Above the autopilot of a hexacopter sits a cover plate, the highest flat surface on the aircraft.

- It stands on four 5 mm spacers on a 140 x 79 mm rectangle about its centre. An M3 screw passes down through it at each.
- It covers the hub opening below: 168 x 112 mm, with R8 corners centred on 152 x 96 mm, joined by hollow arcs of 520 mm radius along the sides and 280 mm across the ends.
- The pilot must see from above which way the autopilot faces. The mark must not wear off.
- A hand may press on it with 50 N.
- Propeller tips pass about 260 mm from the centre, so nothing may come near that.
- The yearly need is 300.

I give the cover exactly the outline of the opening below it, so it shields all of it and stays far inside the propellers. It is routed from 2 mm phenolic laminate.

A hand's 50 N at mid-span, between spacers 140 mm apart, gives 50 x 140 / 4 = 1,750 N mm. Over the 101 mm waist that is about 26 MPa, which the laminate bears easily.

The direction mark is an arrow cut right through the sheet near the front edge, 13 mm long with a 9 mm head. It cannot wear off, and it is cut in the same setting as the outline. Its five outward corners are rounded at 0.8 mm. The only other features are four 3.2 mm screw holes.

The model, in FreeCAD:

```python
"""Deck."""

import math
import FreeCAD as App
import Part
from FreeCAD import Vector

PLATE_T = 2
M3_CLEAR = 3.2
ARROW_L, ARROW_HEAD_L, ARROW_HEAD_W, ARROW_SHAFT_W, ARROW_R = 14, 8, 10, 3, 0.8
DECK_ARROW_X = 59
DECK_CORNER_PITCH, DECK_CORNER_R = (152, 96), 8
DECK_SIDE_R, DECK_END_R = 520, 280
POST_PITCH = (140, 79)


def corners(pitch):
    return [(i * pitch[0] / 2, j * pitch[1] / 2) for i in (1, -1) for j in (1, -1)]


def round_corners(solid, points, radius):
    """Fillets the upright edges of the plate-thick solid at the given points."""
    middles = [Vector(x, y, PLATE_T / 2) for x, y in points]
    edges = [e for e in solid.Edges if any(e.CenterOfMass.distanceToPoint(m) < 1e-4 for m in middles)]
    return solid.makeFillet(radius, edges)


def hollow_side(along, across, corner_r, hollow_r):
    """Centre of a hollow arc that touches two corner rounds at (+-along, across), and where it meets the one at +along."""
    centre = across + math.sqrt((corner_r + hollow_r) ** 2 - along**2)
    share = corner_r / (corner_r + hollow_r)
    return centre, (along * (1 - share), across + (centre - across) * share)


def arc(*points):
    return Part.Arc(*[Vector(x, y, 0) for x, y in points]).toShape()


def waisted_outline(pitch, corner_r, side_r, end_r):
    """Four round corners, joined by hollow arcs along both sides and across both ends."""
    x, y = pitch[0] / 2, pitch[1] / 2
    side_centre, (side_x, side_y) = hollow_side(x, y, corner_r, side_r)
    end_centre, (end_y, end_x) = hollow_side(y, x, corner_r, end_r)
    diagonal = corner_r * math.sqrt(0.5)
    edges = []
    # counterclockwise, half the outline at a time
    for i in (1, -1):
        edges += [
            arc((i * side_x, -i * side_y), (i * (x + diagonal), -i * (y + diagonal)), (i * end_x, -i * end_y)),
            arc((i * end_x, -i * end_y), (i * (end_centre - end_r), 0), (i * end_x, i * end_y)),
            arc((i * end_x, i * end_y), (i * (x + diagonal), i * (y + diagonal)), (i * side_x, i * side_y)),
            arc((i * side_x, i * side_y), (0, i * (side_centre - side_r)), (-i * side_x, i * side_y)),
        ]
    return Part.Face(Part.Wire(edges))


def arrow():
    """Shows which way the autopilot faces."""
    neck, shaft, barb = ARROW_L - ARROW_HEAD_L, ARROW_SHAFT_W / 2, ARROW_HEAD_W / 2
    points = [(0, -shaft), (neck, -shaft), (neck, -barb), (ARROW_L, 0), (neck, barb), (neck, shaft), (0, shaft)]
    outline = Part.makePolygon([Vector(x, y, 0) for x, y in points + points[:1]])
    mark = Part.Face(outline).extrude(Vector(0, 0, PLATE_T))
    return round_corners(mark, [(0, -shaft), (neck, -barb), (ARROW_L, 0), (neck, barb), (0, shaft)], ARROW_R)


deck = waisted_outline(DECK_CORNER_PITCH, DECK_CORNER_R, DECK_SIDE_R, DECK_END_R).extrude(Vector(0, 0, PLATE_T))
for x, y in corners(POST_PITCH):
    deck = deck.cut(Part.makeCylinder(M3_CLEAR / 2, PLATE_T, Vector(x, y, 0)))
deck = deck.cut(arrow().translated(Vector(DECK_ARROW_X, 0, 0)))

result = deck
Part.show(result)
```
